- Seats the top of a boom strut under a yacht's boom. The strut pushes up and aft into it. If the boom is lifted, the strut must slide out toward the mast, guided for at least 60 mm.
- Datum: the strut's cross pin at rest. It is 9.95 mm thick and 39 mm long.
- The pin is carried by a finger 20 mm thick, with a nose of 13 mm radius about the pin and a 2 mm washer on each side.
- The strut's clamp begins 90 mm from the pin on the mast side.
- The boom's underside is round or flat, with three tapped M8 holes in line, 40 mm apart.
- Thrust: 3 kN at 30 to 40 degrees to the boom.
- Salt spray and a pin that rubs. 1,500 a year.

A U section with slots through both cheeks does the whole job, so the channel is extruded in aluminium, sawn, milled and anodised against the rubbing pin.

The slots are 10.3 mm wide. Their round closed ends seat the pin, and they run 73 mm to an open mouth toward the mast. The channel's furthest corner on that side is 79 mm from the pin, short of the clamp at 90 mm.

The cheeks are 6 mm thick: 1,500 N on 6 × 9.95 mm is 25 MPa. They stand 25 mm apart, which takes finger and washers with 1 mm to spare and lets an 18 mm countersink in between them.

The web is 10 mm thick, its inner face 20 mm above the pin, so the nose has 7 mm of room below the sunk screw heads. A hollow 26 mm wide and 2 mm deep in the back sits on a round boom, while its edges sit on a flat one. Below the slots, the cheeks taper toward the mouth.

The part in FreeCAD (millimetres):

```python
"""Boom channel. Its slots open toward the mast, so that a lifted boom never pulls on the strut."""

from math import radians, tan

import FreeCAD as App
import Part
from FreeCAD import Vector

M8_CLEAR = 9
M8_SINK = 18
CHANNEL_W, CHEEK_T, WEB_T, WEB_R, SLOT_W = 37, 6, 10, 1, 10.3
CHANNEL_AFT, CHANNEL_FORE, CHANNEL_TOP, CHANNEL_LOW, CHANNEL_MOUTH = 43, 73, 30, 25, 15
CHANNEL_BROW, CHANNEL_RAKE, CHANNEL_KNEE_R, CHANNEL_CORNER_R = 7, 26, 150, 2
SADDLE_W, SADDLE_DEPTH, BOOM_PITCH = 26, 2, 40  # the hollow back seats on a round boom
BOOM_HOLES = [(CHANNEL_FORE - CHANNEL_AFT) / 2 + k * BOOM_PITCH for k in (-1, 0, 1)]


def channel_outline():
    brow = CHANNEL_TOP - CHANNEL_BROW
    chin = (brow + CHANNEL_LOW) * tan(radians(CHANNEL_RAKE)) - CHANNEL_AFT
    points = [(-CHANNEL_AFT, CHANNEL_TOP), (-CHANNEL_AFT, brow), (chin, -CHANNEL_LOW), (0, -CHANNEL_LOW),
              (CHANNEL_FORE, -CHANNEL_MOUTH), (CHANNEL_FORE, CHANNEL_TOP)]
    wire = Part.makePolygon([Vector(x, -CHANNEL_W / 2, z) for x, z in points + points[:1]])
    outline = Part.Face(wire).extrude(Vector(0, CHANNEL_W, 0))
    corners = [
        (-CHANNEL_AFT, brow, CHANNEL_CORNER_R),
        (chin, -CHANNEL_LOW, CHANNEL_CORNER_R),
        (CHANNEL_FORE, -CHANNEL_MOUTH, CHANNEL_CORNER_R),
        (0, -CHANNEL_LOW, CHANNEL_KNEE_R),
    ]
    for x, z, r in corners:
        corner = Vector(x, 0, z)
        edge = min(outline.Edges, key=lambda e: e.CenterOfMass.distanceToPoint(corner))
        outline = outline.makeFillet(r, [edge])
    return outline


trough_w = CHANNEL_W - 2 * CHEEK_T
trough = Part.makeBox(2 * CHANNEL_FORE, trough_w, CHANNEL_TOP + CHANNEL_LOW,
                      Vector(-CHANNEL_FORE, -trough_w / 2, -WEB_T - CHANNEL_LOW))
trough = trough.makeFillet(WEB_R, [e for e in trough.Edges
                                   if e.BoundBox.XLength > CHANNEL_FORE and e.CenterOfMass.z > 0])

saddle_start = Vector(-CHANNEL_FORE, -SADDLE_W / 2, CHANNEL_TOP)
saddle_mid = Vector(-CHANNEL_FORE, 0, CHANNEL_TOP - SADDLE_DEPTH)
saddle_end = Vector(-CHANNEL_FORE, SADDLE_W / 2, CHANNEL_TOP)
saddle_wire = Part.Wire([
    Part.Arc(saddle_start, saddle_mid, saddle_end).toShape(),
    Part.LineSegment(saddle_end, saddle_start).toShape(),
])
saddle = Part.Face(saddle_wire).extrude(Vector(2 * CHANNEL_FORE, 0, 0))

slot = Part.makeBox(2 * CHANNEL_FORE, 2 * CHANNEL_W, SLOT_W, Vector(0, -CHANNEL_W, -SLOT_W / 2))
slot = slot.fuse(Part.makeCylinder(SLOT_W / 2, 2 * CHANNEL_W, Vector(0, -CHANNEL_W, 0), Vector(0, 1, 0)))

channel = channel_outline().cut(trough).cut(saddle).cut(slot)

# countersunk from inside the channel, up through the web
for x in BOOM_HOLES:
    base = Vector(x, 0, CHANNEL_TOP - WEB_T)
    channel = channel.cut(Part.makeCylinder(M8_CLEAR / 2, WEB_T, base))
    channel = channel.cut(Part.makeCone(M8_SINK / 2, M8_CLEAR / 2, (M8_SINK - M8_CLEAR) / 2, base))

result = channel.removeSplitter()
Part.show(result)
```
